Design the deck half of a drone's folding arm joint. It plugs into a block with a 40 mm bore, 40 mm deep; the block's outer face is the datum, and an M5 screw comes from above and another from below, 29 mm inside it. The arm half has a 14 mm thick tongue, rounded to 7 mm about a 6 mm hardened pin, 28 mm long. The pin lies 22 mm out and 16 mm to the side the arm folds to, and its axis leans 14 degrees from vertical, one way on the right of the machine and the other way on the left. The arm half butts flat at 32 mm, where it is 47.6 mm across, and folds through 98 degrees. A hand-turned collar with an M50 x 2 thread clamps the halves; it reaches back to 4 mm from the datum, with a plain 50.1 mm bore behind its thread, and an O-ring of 46.5 x 2 mm must brake it there. The rotor lifts 215 N, 747 mm out. Wiring with a 21 x 10.3 mm plug passes through. One part serves both sides: 480 a year.

The collar carries flight loads and the pin only guides folding, so the fork is mainly a threaded tube with a slot. I turn it from 7075, whose hardness suits a thread worked by hand every day, then mill, drill and anodise it.

At the shoulder, 215 N x 747 mm = 161 N m acts on a spigot 40 mm outside and 24 mm inside: over 5,450 mm3 that is 30 MPa. The 24 mm bore just passes the plug corner to corner. Folding draws the leads about 30 mm through it and bends them out into the slot. Sharp edges would cut into their insulation, so the bore's edges at both ends and along the slot are rounded to 1 mm.

A 54 mm flange, 3 mm thick, seats on the block. The M50 thread runs over the last 15 mm, with the O-ring's groove behind it. The slot is 14.1 mm wide, and the cheeks are rounded to 9.8 mm about the pin, to let the arm half swing past. Its flat end swings at 32 - 22 = 10 mm: cheeks of the same 10 mm would leave no gap and could rub or jam, and these leave 0.2 mm. The pin is pressed into 5.98 mm holes.

Two pairs of M5 threads cross the spigot, 14 degrees either side of the pin's direction, so that the pair in use stands upright. One pair sets the lean for the right side, the other for the left.

The model, in FreeCAD:

```python
"""Hinge fork. x runs out along the arm, y toward the side it folds to, and z along the pin. The pin is at x = 0, so the block's outer face is at x = -22."""

import FreeCAD as App
import Part
from FreeCAD import Vector

SIDES = (1, -1)
TUBE_D = 40
LEAD_IN = 0.6
BLOCK_L = 40
CLOCK_X = -29
SPIGOT_D, SPIGOT_BORE = TUBE_D - 0.04, 24
FOLD_TILT = 14
HINGE_D = 50
PIN_D = 6
PIN_L = 28
PIN_Y = 16
FORK_BACK, FORK_FLANGE_D, FORK_FLANGE_T, BUTT_X = -22, 54, 3, 10
SLOT_W = 14.1
SLOT_X = -10.5
CHEEK_R = BUTT_X - 0.2  # the arm half's flat end swings past at BUTT_X
EDGE_R = 1  # on the bore's edges, as folding draws the leads over them
PIN_HOLE = PIN_D - 0.02
RING_X = -14
RING_GROOVE_D = 46.7
RING_GROOVE_W = 2.7


def polygon_face(points):
    """A flat face within a closed outline of points."""
    return Part.Face(Part.makePolygon(points + points[:1]))


def lathe_shape(outline):
    """An outline of (radius, place along the x axis), revolved."""
    profile = polygon_face([Vector(h, r, 0) for r, h in outline])
    return profile.revolve(Vector(0, 0, 0), Vector(1, 0, 0), 360)


def rod(d, start, end):
    """A round bar between two points."""
    along = Vector(*end) - Vector(*start)
    return Part.makeCylinder(d / 2, along.Length, Vector(*start), along)


def slot_mouth(x, width):
    """The lead-in of a slot that opens toward +x."""
    mouth = polygon_face([Vector(x + along, -HINGE_D, s * (width / 2 + LEAD_IN + along)) for along, s in ((-LEAD_IN, 1), (-LEAD_IN, -1), (1, -1), (1, 1))])
    return mouth.extrude(Vector(0, 2 * HINGE_D, 0))


def slot_cutter():
    """The room of the slot, which leaves rounded edges where it meets the bore."""
    wide, hair = SLOT_W / 2, 0.02  # the neck lies a hair inside the bore, so that the surfaces cross cleanly
    neck = SPIGOT_BORE / 2 - hair
    corner = ((SPIGOT_BORE / 2) ** 2 - wide**2) ** 0.5 + hair
    half = [(2 * HINGE_D, wide), (corner, wide), (corner - 1.4, wide + 1.4)]
    half += [(-y, z) for y, z in reversed(half)]
    cutter = lathe_shape([(0, SLOT_X - 2), (neck, SLOT_X - 2), (neck, SLOT_X), (HINGE_D, SLOT_X), (HINGE_D, HINGE_D / 2), (0, HINGE_D / 2)])
    cutter = cutter.makeFillet(EDGE_R, [e for e in cutter.Edges if isinstance(e.Curve, Part.Circle) and e.Curve.Radius < HINGE_D / 2 and e.Curve.Center.x > SLOT_X - 1])
    outline = half + [(y, -z) for y, z in reversed(half)]
    section = polygon_face([Vector(-HINGE_D, y, z) for y, z in outline]).extrude(Vector(2 * HINGE_D, 0, 0))
    section = section.makeFillet(EDGE_R, [e for e in section.Edges if e.BoundBox.XLength > HINGE_D and abs(abs(e.CenterOfMass.y) - corner) < 0.1])
    return cutter.common(section)


def make_tube(d, bore, length):
    return Part.makeCylinder(d / 2, length).cut(Part.makeCylinder(bore / 2, length))


def spigot(x):
    """The end of the fork that lies in the block, with its shoulder at x."""
    return [(SPIGOT_D / 2 - 0.8, x - BLOCK_L), (SPIGOT_D / 2, x - BLOCK_L + 0.8), (SPIGOT_D / 2, x)]


FORK_SHOULDER = FORK_BACK + FORK_FLANGE_T
FORK_OUTSIDE = spigot(FORK_BACK) + [(FORK_FLANGE_D / 2, FORK_BACK), (FORK_FLANGE_D / 2, FORK_SHOULDER), (HINGE_D / 2, FORK_SHOULDER), (HINGE_D / 2, BUTT_X - 0.8), (HINGE_D / 2 - 0.8, BUTT_X)]
SPOT_FACE_D = 8

fork = lathe_shape(FORK_OUTSIDE + [(SPIGOT_BORE / 2, BUTT_X), (SPIGOT_BORE / 2, FORK_BACK - BLOCK_L)])
fork = fork.makeFillet(EDGE_R, [e for e in fork.Edges if isinstance(e.Curve, Part.Circle) and e.Curve.Radius < SPIGOT_BORE / 2 + 0.1])  # both ends of the bore

ring_groove = make_tube(FORK_FLANGE_D, RING_GROOVE_D, RING_GROOVE_W)
ring_groove.Placement = App.Placement(Vector(RING_X - RING_GROOVE_W / 2, 0, 0), App.Rotation(Vector(0, 1, 0), 90))
fork = fork.cut(ring_groove)
fork = fork.cut(slot_cutter())
fork = fork.cut(slot_mouth(BUTT_X, SLOT_W))

# the cheeks are rounded about the pin
cheek_room = Part.makeBox(HINGE_D, HINGE_D, 2 * HINGE_D, Vector(0, PIN_Y, -HINGE_D))
cheek_room = cheek_room.cut(rod(2 * CHEEK_R, (0, PIN_Y, -HINGE_D), (0, PIN_Y, HINGE_D)))
fork = fork.cut(cheek_room)

fork = fork.cut(rod(SPOT_FACE_D, (0, PIN_Y, PIN_L / 2), (0, PIN_Y, HINGE_D)))
fork = fork.cut(rod(PIN_HOLE, (0, PIN_Y, -HINGE_D), (0, PIN_Y, HINGE_D)))
for s in SIDES:  # one pair of holes sets the tilt on the right, the other on the left
    clock_hole = rod(5, (FORK_BACK + CLOCK_X, 0, -TUBE_D), (FORK_BACK + CLOCK_X, 0, TUBE_D))
    fork = fork.cut(clock_hole.rotated(Vector(0, 0, 0), Vector(1, 0, 0), s * FOLD_TILT))

result = fork.removeSplitter()
Part.show(result)
```
